- Needle of a moving-coil meter, read against a white dial.
- Datum: pivot axis, and the seat on the pivot's base; mm.
- Pivot: 1.0 staff on a 2.4 base; the pointer is fixed there.
- Motion: 93° sweep, centred on upright, plus 2° to a stop peg at each end. Full-scale torque is 5.8 micronewton metres.
- Dial: begins 11.2 above the pivot, its face 0.6 above the seat. Scale lines run from radius 39.4 to 47.5. The bezel's rim starts 4.1 above the dial's face.
- Movement frame: two legs pass through the pointer's plane, 6.2 to 8.2 either side of the pivot and 4 thick, centred on the pivot's height.
- Balance: two sliding weights, 22 mg each, 3 long, bore 0.6, outside 1.2. They must correct both lengthwise and sideways.
- The panel stands upright, so gravity acts on any imbalance.
- 200 a year.

Balance decides this part. The arm is 0.5 x 0.3 mm aluminium, 0.405 mg per mm, and reaches radius 49.5. Its moment is 0.405 x 49.5² / 2 = 496 mg mm. At 46.5° from upright, gravity would add 3.5 micronewton metres to the coil's 5.8.

Two tails, 15.5 mm long, stand opposite the arm. They give 93 mg mm, and the weights at radius 9.7 add 408, which matches. The tails form a V of 17° each side. Weights slid the same way correct the length; slid opposite ways they correct the side. At the end stop a tail still clears the frame's leg by 0.5 mm. The section measures 0.58 mm across its corners and just fits the weights' bore.

The arm is cranked up by 2.4 mm before the dial begins, so it runs 1.8 mm above the face.

The blank is laser-cut from 5052 foil, cranked and anodised black for contrast.

The part in build123d (millimetres):

```python
"""Pointer."""

from build123d import *

POINTER_L, POINTER_W, FOIL = 49.5, 0.5, 0.3
CRANK_AT = 6.5
CRANK = 2.4
TAIL_L = 15.5
TAIL_ANGLES = (-17, 17)
STAFF = 1
CUT = Mode.SUBTRACT

low, high = FOIL / 2, FOIL / 2 + CRANK
with BuildPart() as pointer:
    with BuildSketch(Plane.YZ):  # cranked to run 1.8 over the dial
        with BuildLine():
            FilletPolyline((-TAIL_L, low), (CRANK_AT, low), (CRANK_AT + CRANK, high), (POINTER_L, high), radius=0.75)
        trace(line_width=FOIL)
    extrude(amount=TAIL_L, both=True)
    with BuildSketch():
        Circle(1.8)
        Rectangle(POINTER_W, POINTER_L, align=(Align.CENTER, Align.MIN))
        with Locations(*[Rot(0, 0, angle) for angle in TAIL_ANGLES]):  # a weight slides on each arm
            Rectangle(POINTER_W, TAIL_L, align=(Align.CENTER, Align.MAX))
        Circle(STAFF / 2 + 0.05, mode=CUT)
    extrude(amount=high + FOIL, mode=Mode.INTERSECT)

result = pointer.part
```
